- Holds the bearing that steadies a motor-driven shaft close to its loaded end.
- Datum: the shaft's axis and the tops of four spacers.
- Spacers: M3 threads on a 31 mm square round the axis.
- Bearing: 8 x 16 x 5 mm, its lower face level with the spacers' tops.
- Load: a 50 N side knock, 32 mm above the bearing's middle. The motor supports the shaft about 25 mm below it.
- The whole drive swings 5 degrees about a parallel pivot, 74 mm to the left. A fixed rib stands 23 mm to the left of the axis, beside the plate, when the drive is at rest.
- Dry, inside a housing. One per machine, 1,500 machines a year.

A knock of 50 N puts about 50 x 57/25 = 114 N on the bearing. Spread over a 16 x 5 mm seat that is 1.4 MPa, so strength is no issue and the simplest shape will do: a square sawn from 5 mm aluminium bar, as thick as the bearing is wide.

The rib sets the outline. When the drive swings, a corner of the square turns toward it. At 40 mm square the plate passes with about 1 mm to spare; at the motor's own 42.3 mm it would just touch. The M3 holes keep 2.8 mm of metal to the edge.

The bearing's hole is reamed 0.01 mm under size for a light press. The four screw holes are 3.4 mm, so the plate can settle where the shaft puts the bearing before the screws are tightened. The holes then need only a drilling jig.

The model, in FreeCAD:

```python
"""Bearing plate."""

import FreeCAD as App
import Part
from FreeCAD import Vector

CLEARANCE = {2.2: 2.5, 3: 3.4, 3.9: 4.3, 4: 4.5, 5: 5.5}
HUB_BEARING = (8, 16, 5)
HUB_SEAT_GRIP = 0.01
BEARING_PLATE_W = 40
MOTOR_HOLES = 31
MOTOR_SCREWS = [(x * MOTOR_HOLES / 2, y * MOTOR_HOLES / 2) for x in (-1, 1) for y in (-1, 1)]

_, outside, width = HUB_BEARING
plate = Part.makeBox(BEARING_PLATE_W, BEARING_PLATE_W, width,
                     Vector(-BEARING_PLATE_W / 2, -BEARING_PLATE_W / 2, 0))
holes = [Part.makeCylinder((outside - HUB_SEAT_GRIP) / 2, width)]
for x, y in MOTOR_SCREWS:
    holes.append(Part.makeCylinder(CLEARANCE[3] / 2, width, Vector(x, y, 0)))
plate = plate.cut(holes)

result = plate
Part.show(result)
```
